A screwdriving machine picks up M2.5 socket-head screws, heads 4.32 to 4.68 mm across and 2.5 high, by suction of 85 kPa in a tip round its bit; 300 tips a year. The tip's top goes 7.5 mm into a 13 mm bore, against a lip with a 5.5 mm hole, and side screws hold it. From that top, the turning bit is 4 mm thick down to 14.5, 2.8 from 16.5 to 43.5, and ends as a 2 mm hexagon at 51.5; the head's top must wait 2.5 below the bit's end. A bronze bush, 8 across and 4 long, guides and seals the bit and must be free to follow it 0.5 sideways, and the air elbow has an M5 thread 2.5 long and an 8 mm gasket. The tip slides on the work with up to 8 N.

Everything but the air port is round, so the nozzle is turned and bored from both ends. Stainless 303 cuts freely and stands sliding on the work.

The mouth is 4.75 mm wide and 2.5 deep, with a 0.4 mm lead-in, so it takes the largest head. Behind it a 3.4 mm throat leaves a flat seat that squares the screw up and seals. Suction then holds with up to 0.085 × π/4 × 3.4² = 0.77 N. When the bit enters the screw, its neck dips into the throat, and a 0.3 mm ring still stays open for air.

The seat lies at 54 mm, 2.5 below the bit's end, which makes the nozzle 56.5 long. Outside it steps from 13 to 8 and 6.5 mm to reach between parts of the work.

The bush floats in a 9 mm recess under the holder's lip, free to move 0.5 mm each way. The bit's 4 mm shank needs the same room below it: in a 4.8 mm bore it would rub after 0.4 mm, 0.1 too soon. So the bore is 5.2 mm; that leaves the shank 0.6 mm, and the bush, pushed right aside, still covers the bore's edge by 0.9 mm. The bore keeps this width down to the throat, because the work can push the tip up the bit by 27.6 mm, and the shank then reaches 42.1 mm under the top. In the 6.5 mm part this leaves a wall of 0.65 mm, which 8 N loads with only 0.7 MPa. At the air port the elbow's thread stands 0.1 mm into the bore and leaves the passing shank just 0.5 mm. A flat milled 5 mm from the axis is 8.2 wide, just enough for the gasket.

The model, in build123d:

```python
"""Nozzle."""

from collections import namedtuple
from build123d import *

NOZZLE_STEPS = ((13, 26.5), (8, 38.5), (6.5, 56.5))  # diameter, and how far it reaches under the top
NOZZLE_MOUTH, NOZZLE_MOUTH_L, NOZZLE_THROAT, NOZZLE_THROAT_L = 4.75, 2.5, 3.4, 8  # the mouth takes an ISO 4762 M2.5 head, 4.32 to 4.68
NOZZLE_BORE = 5.2  # 0.6 round the bit's 4 mm shank, which runs down it as the tip is pushed up
NOZZLE_PORT = 21.5
NOZZLE_FLAT = 5
RECESS_D = 9
RECESS_L = 4.2
LEFT = (-1, 0, 0)
RIGHT = (1, 0, 0)
BACK = (0, 1, 0)
PITCH = {3: 0.5, 4: 0.7, 5: 0.8, 6: 1}
LEAD_IN = 0.4
DRILL_POINT = 0.3  # a 118 degree drill's tip, in diameters
Holes = namedtuple("Holes", "kind way points d depth through head sink short", defaults=(True, None, 0, False))  # way: out of the face they start in
Pocket = namedtuple("Pocket", "place w h r depth through", defaults=(True,))  # a rounded rectangle, down from its place


def tapped(m, way, points, depth, through=False, short=False):
    return Holes("tap", way, points, m, depth, through, short=short)


def core_depth(holes):
    """A blind thread's core hole runs on under the tap; a short one, close under a face, only as far as the tap needs."""
    return holes.depth + (1.5 if holes.short else 2) * PITCH[holes.d]


def facing(point, way, along=None):
    """A place whose z points along way."""
    return Plane(point, x_dir=along or (BACK if abs(way[0]) > 0.9 else RIGHT), z_dir=way).location


def shape(corners):
    """A sketch through corners (a, b) or (a, b, radius)."""
    with BuildSketch() as flat:
        with BuildLine():
            Polyline(*[c[:2] for c in corners], close=True)
        make_face()
        for radius in {c[2] for c in corners if len(c) > 2 and c[2]}:
            spots = [Vector(c[:2]) for c in corners if c[2:] == (radius,)]
            fillet([v for v in flat.vertices() if any((Vector(v) - s).length < 1e-6 for s in spots)], radius)
    return flat.sketch


def prism(sketch, plane, length, mode=Mode.ADD):
    extrude(plane * sketch, amount=length, dir=plane.z_dir, mode=mode)


def turned(corners):
    """A solid of revolution about z from corners (r, z)."""
    with BuildPart() as body:
        revolve(Plane.XZ * shape(corners), Axis.Z)
    return body.part


def drill(*patterns, pointed=False):
    for h in patterns:
        r = h.d / 2
        if h.head:
            mouth = [(h.head[0] / 2, 0), (h.head[0] / 2, -h.head[1]), (r, -h.head[1])]
        else:
            mouth = [(h.sink / 2, 0), (r, r - h.sink / 2)] if h.sink else [(r, 0)]
        end = [(r, -h.depth)]
        if h.kind == "tap" and not h.through:
            end += [((h.d - PITCH[h.d]) / 2, -h.depth), ((h.d - PITCH[h.d]) / 2, -core_depth(h))]
        if h.kind == "ream" and not h.through:
            end += [(r - 0.1, -h.depth)]
        tip = DRILL_POINT * 2 * end[-1][0] * (pointed or h.kind == "ream" and not h.through)
        cutter = turned([(0, 0), *mouth, *end, (0, end[-1][1] - tip)])
        with Locations(*[facing(p, h.way) for p in h.points]):
            add(cutter, mode=Mode.SUBTRACT)


def rounded(w, h, r):
    with BuildSketch() as flat:
        if w == h == 2 * r:
            Circle(r)
        elif min(w, h) <= 2 * r:
            SlotOverall(max(w, h), min(w, h), rotation=90 * (h > w))
        else:
            RectangleRounded(w, h, r) if r else Rectangle(w, h)
    return flat.sketch


def sink(*pockets):
    for p in pockets:
        prism(rounded(p.w, p.h, p.r), Plane(p.place), -p.depth, Mode.SUBTRACT)


NOZZLE_D = NOZZLE_STEPS[0][0]
NOZZLE_PLAY, NOZZLE_L = 0.04, NOZZLE_STEPS[-1][1]
(_r0, _l0), (_r1, _l1), (_r2, _l2) = [(d / 2, l) for d, l in NOZZLE_STEPS]
NOZZLE_PROFILE = [(_r0 - NOZZLE_PLAY / 2 - 0.5, 0), (_r0 - NOZZLE_PLAY / 2, -0.5), (_r0 - NOZZLE_PLAY / 2, 0.5 - _l0), (_r0 - NOZZLE_PLAY / 2 - 0.5, -_l0), (_r1, -_l0), (_r1, 1 - _l1), (_r2, -_l1), (_r2, 0.1 - _l2), (_r2 - 0.1, -_l2)]
HEAD_SEAT_Z = NOZZLE_MOUTH_L - NOZZLE_L
NOZZLE_RECESS = [(RECESS_D / 2 + 0.3, 0), (RECESS_D / 2, -0.3), (RECESS_D / 2, -RECESS_L), (NOZZLE_BORE / 2, -RECESS_L)]
NOZZLE_LIPS = [(NOZZLE_THROAT / 2, HEAD_SEAT_Z), (NOZZLE_MOUTH / 2, HEAD_SEAT_Z), (NOZZLE_MOUTH / 2, LEAD_IN - NOZZLE_L), (NOZZLE_MOUTH / 2 + LEAD_IN, -NOZZLE_L)]
NOZZLE_INSIDE = [*NOZZLE_RECESS, (NOZZLE_BORE / 2, HEAD_SEAT_Z + NOZZLE_THROAT_L + 0.4), (NOZZLE_THROAT / 2, HEAD_SEAT_Z + NOZZLE_THROAT_L), *NOZZLE_LIPS]
NOZZLE_SEAT = Pocket(facing((-NOZZLE_D / 2, 0, -NOZZLE_PORT - 0.5), LEFT), 24, 11, 0, NOZZLE_D / 2 - NOZZLE_FLAT, False)  # 8.2 wide, for the elbow's gasket
NOZZLE_PORT_HOLE = tapped(5, LEFT, [(-NOZZLE_FLAT, 0, -NOZZLE_PORT)], 5.6)  # the tap runs out across the bore

with BuildPart() as nozzle:
    add(turned(NOZZLE_PROFILE + NOZZLE_INSIDE[::-1]))
    sink(NOZZLE_SEAT)
    drill(NOZZLE_PORT_HOLE, pointed=True)

result = nozzle.part
```
